- Connects the water pan of a wafer saw to its drain hose.
- Datums: the pan's flat underside and the axis of its 29 mm drain hole. The pan is 1.5 mm stainless sheet.
- Hose: 32 mm bore. It hangs straight down, its upper end 8 mm below the pan. A worm-drive clip grips it from 9 to 18 mm below that end.
- Flow: up to 4 L/min of deionised water with silicon dust, by gravity. It must leave no ledge where dust settles, and no rust.
- Load: hose and standing water, at most 12 N.
- Room: the foot of a bracket under the pan ends 18 mm in front of the axis.
- Quantity: 200 a year.

A plain piece of 32 × 1.5 mm tube in 304 stainless meets all of this with two saw cuts. Its outside fits the hose's 32 mm bore. Its 29 mm bore equals the pan's hole, so the wall runs on without a step and dust is washed through.

The wall is as thick as the pan's sheet. Both sides of the TIG seam then heat alike. With a radius of 16 mm the tube stays 2 mm clear of the bracket's foot.

The length is 35 mm. The first 8 mm stay bare for the weld, and 27 mm enter the hose. The clip's band lies in the middle of that, with 9 mm of tube beyond it, so it squeezes the hose on metal along its full width. A bead isn't needed for 12 N and a drain without pressure.

The stub is passivated with the pan, after welding.

CAD program (CadQuery, mm):

```python
"""Drain stub. z = 0 is the pan's underside, and z runs down into the hose."""

import cadquery as cq

skin = 1.5
drain_d = 32


def make_round(outside, inside, length):
    """A length of tube."""
    return cq.Workplane("XY").circle(outside / 2).circle(inside / 2).extrude(length)


result = make_round(drain_d, drain_d - 2 * skin, 35)
```
